A gas strut helps the technician to tilt the plasma chamber open. Its lower end needs an anchor on the machine's deck, which is 6 mm aluminium plate.

The strut's eye turns on a bought shoulder screw with an M5 thread 8 mm long. The screw seats square on an upright face of your part, 12 mm above the deck. Use that face and the screw's axis as datum. The middle of the eye is 3.5 mm in front of the face. The strut pushes with 250 N, sideways along the face and down at about 45°, through the whole movement.

The deck has two 6.6 mm holes for M6 screws from below. They lie 7.5 mm behind the face, 15 mm to each side of the axis. A large opening in the deck begins 18.5 mm behind the face. Indoors, dry, 20 a year.

A plain block is enough: 44 × 15 × 20 mm, milled from 6061-T6 flat bar and anodised. At 20 a year a bent or welded bracket would save nothing and give a less square seat for the pivot screw.

At 45° the strut puts 250 × 0.71 = 177 N on the block both downward and along it. Along its length it can't tip: 177 N × 12 mm is less than 177 N × 22 mm. Sideways the eye overhangs the face by 3.5 mm, which gives 0.6 N m. The deck screws, 7.5 mm from that edge, hold this with about 40 N each.

The 15 mm thickness puts the M6 threads in the middle, with 4.5 mm of metal on each side, and ends 3.5 mm before the deck's opening. These threads are 14 mm deep. The M5 pivot thread goes right through between them, with 5.5 mm of metal above it.

The model, in build123d:

```python
"""Strut foot.

The origin lies on the deck, under the middle of the block. The face for the pivot screw is at y = 7.5 and looks to +y;
the screw's axis is at x = 0, z = 12."""

from build123d import *

RIGHT, LEFT, BACK, FRONT, UP, DOWN = (1, 0, 0), (-1, 0, 0), (0, 1, 0), (0, -1, 0), (0, 0, 1), (0, 0, -1)
ADD, CUT = Mode.ADD, Mode.SUBTRACT
PITCH = {3: 0.5, 4: 0.7, 5: 0.8, 6: 1, 8: 1.25, 12: 1.75}


def spot(x, y, z, way=UP, turn=0):
    tilt = {UP: (0, 0, 0), DOWN: (180, 0, 0), RIGHT: (0, 90, 0), LEFT: (0, -90, 0), FRONT: (90, 0, 0), BACK: (-90, 0, 0)}
    return Location((x, y, z), tilt[way]) * Rot(0, 0, turn)


def pair(half, middle=0):
    return (middle - half, middle + half)


def grid(xs, ys, zs, way=UP, turn=0):
    xs, ys, zs = (v if isinstance(v, (tuple, list)) else [v] for v in (xs, ys, zs))
    return [spot(x, y, z, way, turn) for x in xs for y in ys for z in zs]


ORIGIN = Location()
STAND_H = 60
BASE_T = 25
STRUT_TOP = (-108, 14)
STRUT_BOTTOM = (-10, -73)
STRUT_Y = 155
STRUT_EYE = 6
STRUT_FACE = STRUT_Y - STRUT_EYE / 2 - 0.5
STRUT_PIVOTS = [spot(x, STRUT_FACE, z, BACK) for x, z in (STRUT_TOP, STRUT_BOTTOM)]
STRUT_FOOT, STRUT_FOOT_SCREWS = (44, 15, 20), grid(pair(15), 0, 0, DOWN)
STRUT_FOOT_AT = Pos(STRUT_BOTTOM[0], STRUT_FACE - STRUT_FOOT[1] / 2, -BASE_T - STAND_H)
STRUT_FOOT_THREAD = STRUT_FOOT_AT.inverse() * STRUT_PIVOTS[1]
HANGING = (Align.CENTER, Align.CENTER, Align.MAX)


def drill(places, across, depth):
    with Locations(*places):
        Cylinder(across / 2, depth, align=HANGING, mode=CUT)


def tap(places, size, depth):
    """A blind metric thread, with its core hole three pitches deeper."""
    drill(places, size, depth)
    drill(places, size - PITCH[size], depth + 3 * PITCH[size])


def raised(sketch, place, z0, z1, mode=ADD):
    plane = Plane(place).offset(min(z0, z1))
    extrude(plane * sketch, abs(z1 - z0), dir=plane.z_dir, mode=mode)


def pad(size, z0, z1, at=(0, 0), radius=0, place=ORIGIN, mode=ADD):
    """A rectangle, with rounded corners or fully round ends, extruded along the z of a place."""
    with BuildSketch() as outline:
        with Locations(at):
            if radius >= min(size) / 2:
                SlotOverall(max(size), min(size), rotation=0 if size[0] > size[1] else 90)
            elif radius:
                RectangleRounded(*size, radius)
            else:
                Rectangle(*size)
    raised(outline.sketch, place, z0, z1, mode)


with BuildPart() as foot:
    pad(STRUT_FOOT[:2], 0, STRUT_FOOT[2], radius=3)
    tap(STRUT_FOOT_SCREWS, 6, 14)
    drill([STRUT_FOOT_THREAD], 5, STRUT_FOOT[1])  # M5

result = foot.part
```
